- Carries a brake magnet's coil and insulates it from the iron around it.
- Datum: floor of the iron's ring groove, z = 0, with the open side at z = 14. The groove runs from 25 to 36.4 mm diameter.
- A 4 mm hole for the leads goes through the 3 mm floor, 15.35 mm from the axis. Two leads, 0.8 mm across, pass side by side at 0.875 mm pitch.
- Winding: 1,240 turns of wire, 0.2 mm over its enamel, under two turns of tape.
- Supply 24 V; the coil reaches about 110 °C. Flame-retardant insulation is wanted.
- A moving plate closes on the groove's open side, so nothing may stand out of it.
- Resin pots the wound bobbin in the groove, against its floor, and shuts the leads' hole.
- 6,000 a year.

Copper needs nearly all of the groove, so the walls are as thin as will mould and wind safely. Flame-retardant, glass-filled PBT stands the 110 °C and flows into walls of 0.8 to 0.9 mm.

Between the flanges there is 11.9 mm, room for 59 turns of 0.2 mm. Twenty-one such layers build 4.2 mm on the 26.9 mm barrel, which makes about 1,240 turns and leaves space under the 36.2 mm rim for tape. The bobbin is 13.7 mm long, so it stays 0.3 mm below the groove's mouth.

The leads would otherwise cross a bare iron edge. A spout, 3.8 mm across and 3 mm long, lines their hole, and also stops the bobbin from turning. Its 2 mm passage takes both leads side by side. That passage opens between the flanges 14.35 to 16.35 mm from the axis, and the full winding reaches 17.65 mm, so past a plain flange the winding's outer end would stop 1.3 mm short of it, with the turns in the way. The spout's flange therefore has a groove in its inner face, 1 mm wide, running along X from barrel to rim across the passage. It is 0.4 mm deep at the barrel and 0.3 mm at the rim, which takes the 0.2 mm wire past the turns, and it leaves 0.5 mm of wall against the iron, on a strip narrow enough to fill.

Two slides form the winding space and pull along X, the way the wire's groove runs. The flanges thin toward their rims, and the bore has half a degree of draft, so slides and core come away.

The model, in CadQuery:

```python
"""Brake bobbin. Lines the yoke's groove; its spout, on X, lines the hole for the leads and clocks it.

Drawn the other way up from the brief: z = 0 is the end at the groove's open side, and the groove's floor lies at z = BOBBIN_L.
"""

import math
import cadquery as cq

MOULDED_PLAY = 0.2  # round a moulding that fits into another piece
YOKE_L = 17
GROOVE_BORE = 25
GROOVE_D = 36.4
GROOVE_DEPTH = 14
YOKE_LEAD_HOLE = 4
YOKE_LEAD_R = (GROOVE_BORE + GROOVE_D) / 4
BOBBIN_L = 13.7
BOBBIN_WALL = 0.8
BARREL_D = 26.9
WIRE_GROOVE_W = 1
WIRE_GROOVE_DEPTH = 0.4  # at the barrel; its floor is level, so it is 0.3 at the rim


def slope(angle):
    return math.tan(math.radians(angle))


FLANGE_ROOT = BOBBIN_WALL + 0.1  # the bobbin's flanges thin toward their rims

bore, barrel, rim, spout = (GROOVE_BORE + MOULDED_PLAY / 2) / 2, BARREL_D / 2, (GROOVE_D - MOULDED_PLAY) / 2, (YOKE_LEAD_HOLE - MOULDED_PLAY) / 2

part = (
    cq.Workplane("XZ")
    .polyline([(bore + BOBBIN_L * slope(0.5), 0), (rim, 0), (rim, BOBBIN_WALL), (barrel, FLANGE_ROOT), (barrel, BOBBIN_L - FLANGE_ROOT),
               (rim, BOBBIN_L - BOBBIN_WALL), (rim, BOBBIN_L), (bore, BOBBIN_L)])
    .close()
    .revolve(360, (0, 0, 0), (0, 1, 0))
)
part = part.union(
    cq.Workplane("XY", origin=(YOKE_LEAD_R, 0, BOBBIN_L))
    .circle(spout)
    .extrude(YOKE_L - GROOVE_DEPTH, taper=1)
)
part = part.cut(
    cq.Workplane("XY", origin=(YOKE_LEAD_R, 0, BOBBIN_L - FLANGE_ROOT))
    .circle(spout - FLANGE_ROOT)
    .extrude(FLANGE_ROOT + YOKE_L - GROOVE_DEPTH, taper=-0.5)
)

# Groove that takes the winding's ends past the turns to the spout; the slides pull along it
flange = cq.Workplane("XY", origin=(0, 0, BOBBIN_L - FLANGE_ROOT))
wire_groove = (
    flange.box(rim + 1, WIRE_GROOVE_W, WIRE_GROOVE_DEPTH, centered=(False, True, False))
    .cut(flange.circle(barrel).extrude(WIRE_GROOVE_DEPTH))
)

result = part.cut(wire_groove)
```
